Output shaft and last gear of a steering servo, in one piece. Datum: its lower end, Z up the axis, mm. 60,000 a year.

- Pinion: 13 teeth, module 0.4, 20°, shift +0.5, 11 off the axis, teeth from Z 1.9 to 5.5.
- Lower bearing: 5x9x3, Z 0–3, held by its inner ring on a fixed boss.
- Upper bearing: 6x10x3, from Z 7.8, held by its outer ring; a rubber ring 6x1 runs above it.
- Horn: 25-tooth spline, 5.96 over tips, 5.3 at roots, Z 12.8–17; screw M3x6.
- Sensor key: 5.4 x 3.2 x 2.2, pressed in from below, from Z 3.3.
- Stop pin: slotted spring pin Ø2x5, pressed in at radius 6.3, in line with the key, top at Z 7.3. At mid-travel it points away from the pinion; it swings 90° each way.
- A wheel Ø14.8 turns on the pinion's axis from Z 5.5 to 7.5.

Load: 1.0 N m with 50 N across the spline. The top end is out in mud and water.

Teeth, spline and a slotted pocket in one small part would take many cuts. At 60,000 a year I mould it in metal instead, in stainless 420 because the spline stands in water. It is then tapped, hardened to 50 HRC and ground at the bearings.

A ratio of 42:13 fills the 11 mm centres. The wheel is 3.4 mm wide, with a shift of -0.5 to match the pinion. The lower bearing is sunk into an 11 mm hub, which keeps the gear short and leaves a 1 mm wall round it, or 0.8 mm at the stop pin's hole.

Both bearings are held by their housings, so the gear only slips on them, with 0.01 mm of play. A shoulder at Z = 7.7 leaves it 0.1 mm of float. The collar under it is 6.8 mm across, which clears the passing wheel by 0.2 mm.

The spline's root round the M3 hole sees 1,000 N mm / 26 mm³ = 38 MPa in torsion.

CAD program (CadQuery, mm):

```python
"""Output gear, standing on its own Z = 0. BOSS_Z, SEAT_Z, OUTPUT_Z and TIP_Z are heights above the servo's bottom face."""

from math import acos, cos, pi, radians, sin, tan
import cadquery as cq


class Gear:
    def __init__(self, module, teeth, shift, play):
        self.module, self.teeth, self.shift, self.play = module, teeth, shift, play


class Bearing:
    def __init__(self, bore, outside, width):
        self.bore, self.outside, self.width = bore, outside, width


CORE_DRAFT = 0.6
BOSS_Z = 43
SEAT_Z = 38
STOP_R = 6.3
LEAD_IN = 0.3
PRESSURE_ANGLE = 20
OUTPUT_WHEEL = Gear(0.4, 42, -0.5, 0.05)


def backlash(gear):
    return gear.module * gear.play


def tip_r(gear):
    return gear.module * (gear.teeth / 2 + 1 + gear.shift)


def root_r(gear):
    return tip_r(gear) - 2.25 * gear.module


END_PLAY = 0.1
BREAK = 0.1
PIN_D = 2
UPPER, LOWER = Bearing(6, 10, 3), Bearing(5, 9, 3)  # MR106ZZ and MR95ZZ
TIP_Z, TIP_CHAMFER, HORN_MOUTH_D = 47.2, 0.25, 3.8
SPLINE_TEETH, SPLINE_D, SPLINE_ROOT_D, SPLINE_LAND = 25, 5.96, 5.3, 0.16  # standard 25T servo horn spline
OUTPUT_Z, HUB_D, HUB_H, OUTPUT_FACE, COLLAR_D = 30.2, 11, 1.6, 3.4, 6.8
RELIEF_D, RELIEF_H, KEY_W, KEY_L, KEY_H = 7.4, 0.3, 3.2, 5.4, 2.2
HORN_THREAD, HORN_DEPTH, HORN_DRILL, HORN_DRILL_DEPTH = 3, 6, 2.5, 7.5  # M3 x 6 horn screw
SLIP = 0.01  # both bearings are pressed to the fixed parts and slip on the gear, so no press goes through their balls
JOURNAL_D, LOWER_SEAT_D = UPPER.bore - SLIP, LOWER.outside + SLIP
OUTPUT_L, SPLINE_L = TIP_Z - OUTPUT_Z, TIP_Z - BOSS_Z
WHEEL_TOP = HUB_H + OUTPUT_FACE
SHOULDER = SEAT_Z - END_PLAY - OUTPUT_Z  # the gear floats between its bearings


def level(z):
    return cq.Workplane("XY", origin=(0, 0, z))


def polar(r, angle):
    return (r * cos(angle), r * sin(angle))


def turned(points):
    """A closed outline of (radius, z) points, revolved about Z."""
    return cq.Workplane("XZ").polyline(points).close().revolve(360, (0, 0, 0), (0, 1, 0))


def half_tooth(gear, r):
    """Half the angle that an involute tooth fills at radius r."""
    alpha = radians(PRESSURE_ANGLE)
    roll = acos(min(1, gear.module * gear.teeth / 2 * cos(alpha) / r))
    thickness = pi / 2 + 2 * gear.shift * tan(alpha) - backlash(gear) / gear.module
    return thickness / gear.teeth + tan(alpha) - alpha - tan(roll) + roll


def teeth(gear):
    """Involute teeth, the first on +X. They run just past the tips, which the revolved outline sets."""
    root, tip = root_r(gear), tip_r(gear) + 0.02
    start = max(root, gear.module * gear.teeth / 2 * cos(radians(PRESSURE_ANGLE)))
    middle, pitch = (start + tip) / 2, 2 * pi / gear.teeth
    at_start, at_middle, at_tip = [half_tooth(gear, r) for r in (start, middle, tip)]
    outline = cq.Workplane("XY").moveTo(*polar(root, -at_start))
    for k in range(gear.teeth):
        a = k * pitch
        outline = (
            outline.lineTo(*polar(start, a - at_start))
            .threePointArc(polar(middle, a - at_middle), polar(tip, a - at_tip))
            .lineTo(*polar(tip, a + at_tip))
            .threePointArc(polar(middle, a + at_middle), polar(start, a + at_start))
            .lineTo(*polar(root, a + at_start))
            .threePointArc(polar(root, a + pitch / 2), polar(root, a + pitch - at_start))
        )
    return outline.close()


def output_blank():
    """The output gear without its holes."""
    tip, hub, collar, journal, seat = tip_r(OUTPUT_WHEEL), HUB_D / 2, COLLAR_D / 2, JOURNAL_D / 2, LOWER_SEAT_D / 2
    spline_z, floor = OUTPUT_L - SPLINE_L, LOWER.width + RELIEF_H
    # Hub with the lower bearing's seat, wheel, collar and journal
    gear = turned([(0, floor), (RELIEF_D / 2, floor), (RELIEF_D / 2, LOWER.width), (seat, LOWER.width), (seat, 0.2), (seat + 0.2, 0), (hub, 0), (hub, HUB_H),
                   (tip, HUB_H), (tip, WHEEL_TOP - 0.2), (tip - 0.2, WHEEL_TOP), (collar, WHEEL_TOP), (collar - 0.03, SHOULDER), (journal, SHOULDER),
                   (journal, spline_z - LEAD_IN), (journal - 0.01, spline_z), (0, spline_z)])
    gear = gear.intersect(teeth(OUTPUT_WHEEL).extrude(spline_z))
    # Horn spline, with a lead-in at its tip
    pitch, land, top = 2 * pi / SPLINE_TEETH, SPLINE_LAND / SPLINE_D, SPLINE_D / 2 - TIP_CHAMFER
    tooth = [(SPLINE_ROOT_D, land - pitch / 2), (SPLINE_D, -land), (SPLINE_D, land), (SPLINE_ROOT_D, pitch / 2 - land)]
    points = [polar(across / 2, k * pitch + a) for k in range(SPLINE_TEETH) for across, a in tooth]
    gear = gear.union(level(spline_z).polyline(points).close().extrude(SPLINE_L, taper=CORE_DRAFT))
    gear = gear.cut(turned([(top, OUTPUT_L), (top + 1, OUTPUT_L - 1), (top + 1, OUTPUT_L)]))
    # Pocket for the drive key
    return gear.cut(level(floor).slot2D(KEY_L, KEY_W).extrude(KEY_H))


result = (
    output_blank()
    # for the horn screw
    .copyWorkplane(level(OUTPUT_L))
    .pushPoints([(0, 0)])
    .cskHole(HORN_THREAD, HORN_MOUTH_D, 90, depth=HORN_DEPTH)
    .pushPoints([(0, 0)])
    .hole(HORN_DRILL, HORN_DRILL_DEPTH)
    # for the stop pin, in line with the drive key
    .copyWorkplane(level(WHEEL_TOP))
    .pushPoints([(-STOP_R, 0)])
    .cskHole(PIN_D, PIN_D + 2 * BREAK, 90, depth=WHEEL_TOP)
)
```
